This is the lowest cross member at each end of a small outdoor vehicle's chassis frame. It ties two lengthwise members to two uprights that carry the bumper.

Measured from the vehicle's centre line:
- The lengthwise members meet its inner face with their centres 50 mm to each side.
- The uprights stand on its top face with their centres 100 mm to each side.
- All four are mild-steel tubes, 25 x 25 x 2 mm, and lie level with it or in line with it.
- Its underside is 120 mm above the ground and lies on a flat floor plate.
- In a collision one upright's foot pushes it inward with up to 1 kN.
- It is exposed to spray and road salt.
- 200 are needed a year.

The neighbours are 25 mm mild-steel tubes, so the same S235 tube, 25 x 25 x 2, gives flush faces and equal walls for welding. It needs only two square saw cuts.

The length is 225 mm: 200 between the uprights' centres, plus half a tube at each end. Both uprights then stand on full section.

The worst load is 1 kN at an upright, 50 mm from the nearer lengthwise member. That is at most 50 N m. With a section modulus of about 1,230 mm³ the stress is 41 MPa, far under the 235 MPa yield.

There are no holes, since nothing is bolted to it. Powder coating follows once the frame is welded, so the joints are covered too. But the powder hardly reaches inside the tube, and through open ends salty spray would rust it from within. So after coating it is sprayed inside with cavity wax, and each end is closed with a push-in plastic plug for 25 x 25 x 2 tube. Both wait until then, because the curing oven would melt them. That takes 400 plugs a year.

CAD program (OpenSCAD, mm):

```openscad
// End sill, along x across the vehicle. The origin is the middle of the tube, on the vehicle's centre line and 132.5 above the ground; z is up.

$fn = 96;

TUBE = 25;
TUBE_WALL = 2;
TUBE_R = 3;
POST_X = 100;

length = 2 * POST_X + TUBE;  // after coating it is waxed inside, and a bought plug closes each end

module rounded_square(size, r) {
    offset(r) square(size - 2 * r, center = true);
}

rotate([90, 0, 90])
    linear_extrude(length, center = true)
        difference() {
            rounded_square(TUBE, TUBE_R);
            rounded_square(TUBE - 2 * TUBE_WALL, TUBE_R - TUBE_WALL);
        }
```
